Roof and right wall for the case of a bench microplate sealer. Datum: centre line (x), machine front (y), bench (z).

- Left wall: a separate sheet, spot-welded against this part at x −84, z 310 to 322
- Bezel: rear edge at y 52, inner faces at x ±86 and z 327, inner corner radius 13 mm, lined with 1.5 mm foam; the cover slides nearly 8 mm into it and seals
- M3 threads behind the right wall, at x 84: y 75, 205, 335 at z 16; y 355 at z 108 and 222; y 58 at z 140 and 280
- Rear panel: its outer face rises at y 366 to z 237.7, then slopes to y 262, z 325, under the roof
- A rear fan draws air across the hot press head, y 67 to 157, z 213 to 280
- Earth lead at y 220, z 70
- Fingers kept out; wiped with 70 % ethanol
- 1,000 a year

The brief sets no load, so this skin only has to bear handling. It is 1 mm DC01 steel, laser-cut and folded, then powder-coated with the left wall welded on.

The roof and the right wall are one sheet. A full left wall would be 316 mm long on a 170 mm roof, and would swing across the punch before the last bend closed. The left leg therefore stops after 16 mm, and the separate wall laps behind it.

The front edges run nearly 8 mm into the bezel, where a 1 mm gap squeezes the 1.5 mm foam. The roof's tongue is 144 mm wide, because the bezel's rounded corners begin at x 73. Its edge turns down 10 mm, which stiffens it.

Both upper corners need a seal of their own. Between the roof's tongue, which ends at x ±72, and the walls' tongues, which end at z 300, a front edge at y 52.3 would leave a 0.3 mm slit behind the bezel, where ethanol can run in. The edge there is therefore cut back to y 54, and the left wall's designer is asked to cut that wall back to y 54 too, above z 300. The bezel's designer is asked for a 1 mm ABS plate, 8 mm wide, glued to the bezel's rear edge round each upper corner, from tongue to tongue, and faced with 1.5 mm foam, so that a 1 mm gap squeezes it there too. The plate stops 1 mm short of each tongue, and the foam is turned round its ends to fill those gaps. The plate reaches in to x ±81, behind both sheets of the left lap. The cover is lowered 11 mm behind its place and slid forward, to clear the foam.

Twelve upright slots, 3 x 36 mm, are centred at z 254, level with the head. They pass air but no finger. Seven 3.6 mm holes take the M3 screws, and a 4 mm hole takes the earth stud.

The model, in build123d:

```python
"""Cover."""

from math import radians, tan
from build123d import *

def grid(xs, ys):
    return [(x, y) for x in xs for y in ys]


BEZEL_Y = 52
SKIRT_Z = 10
CASE_W, CASE_TOP, TOP_END, COVER_T = 170, 326, 262, 1
BEND_R = 2
BACK_Y = 366
BACK_SLOPE = 40
INSIDE_X = CASE_W / 2 - COVER_T
KNEE_Z = CASE_TOP - COVER_T - (BACK_Y - TOP_END) * tan(radians(BACK_SLOPE))
SEAM_Z, COVER_Y, SHOULDER_Z, LAP, TONGUE_Z, LIP_X, LIP_H = SKIRT_Z + 6, BEZEL_Y + 0.3, CASE_TOP - 4, 8, (14, 300), 72, 10
LEG_Z = CASE_TOP - 16
CORNER_Y = BEZEL_Y + 2  # front edge at the upper corners: 1 mm for the bezel's corner plate, 1 mm for its squeezed foam
SIDE_SCREWS, FLANGE_SCREWS, FRONT_SCREWS = grid((75, 205, 335), [SEAM_Z]), grid([BACK_Y - 11], (108, 222)), grid([58], (140, 280))
COVER_SCREWS = SIDE_SCREWS + FLANGE_SCREWS + FRONT_SCREWS
VENTS, VENT = grid(range(76, 165, 8), [254]), (3, 36)  # the fan draws its air across the head
COVER_STUD = (220, 70)
UP = (Align.CENTER, Align.CENTER, Align.MIN)
CENTRE, CUT = [(0, 0)], Mode.SUBTRACT


def rod(d, z0, z1, at=CENTRE, on=Plane.XY, mode=Mode.ADD):
    with Locations(on.offset(z0)), Locations(*at):
        Cylinder(d / 2, z1 - z0, align=UP, mode=mode)


def bore(d, z0, z1, at=CENTRE, on=Plane.XY):
    rod(d, z0, z1, at, on, CUT)


def folded(points, t, on, z0, z1):
    """Sheet bent along a line of corners; the metal lies to the left of the line."""
    with BuildSketch(on.offset(z0)) as section:
        with BuildLine():
            Polyline(*points)
            offset(amount=t, side=Side.LEFT, kind=Kind.INTERSECTION)
        make_face()
        for before, corner, after in zip(points, points[1:], points[2:]):
            left = (Vector(corner) - Vector(before)).cross(Vector(after) - Vector(corner)).Z > 0
            fillet(section.vertices().sort_by_distance(corner)[1], BEND_R + t * (not left))
            fillet(section.vertices().sort_by_distance(corner)[0], BEND_R + t * left)
    extrude(section.sketch, z1 - z0, dir=on.z_dir)


def side_outline():
    """A side wall with its vents; the tongue in front goes into the bezel."""
    ridge = BACK_Y - (SHOULDER_Z - KNEE_Z) / tan(radians(BACK_SLOPE))
    with BuildSketch(Plane.YZ) as s:
        Polygon((COVER_Y, SKIRT_Z), (BACK_Y, SKIRT_Z), (BACK_Y, KNEE_Z), (ridge, SHOULDER_Z), (CORNER_Y, SHOULDER_Z), (CORNER_Y, TONGUE_Z[1]), (COVER_Y, TONGUE_Z[1]), align=None)
        with Locations((COVER_Y - LAP, TONGUE_Z[0])):
            Rectangle(LAP, TONGUE_Z[1] - TONGUE_Z[0], align=Align.MIN)
        with Locations(*VENTS):
            SlotOverall(VENT[1], VENT[0], rotation=90, mode=CUT)
        with Locations(*COVER_SCREWS):
            Circle(1.8, mode=CUT)
    return s.sketch


x, front = CASE_W / 2, COVER_Y - LAP
with BuildPart() as p:
    folded([(x, LEG_Z), (x, CASE_TOP), (-x, CASE_TOP), (-x, LEG_Z)], COVER_T, Plane.XZ, -TOP_END, -CORNER_Y)
    folded([(COVER_Y + LAP, CASE_TOP), (front, CASE_TOP), (front, CASE_TOP - LIP_H)], COVER_T, Plane.YZ, -LIP_X, LIP_X)  # tongue under the bezel's roof
    extrude(Pos(INSIDE_X, 0) * side_outline(), COVER_T, dir=(1, 0, 0))
    bore(4, 0, x, [COVER_STUD], Plane.YZ)

result = p.part
```
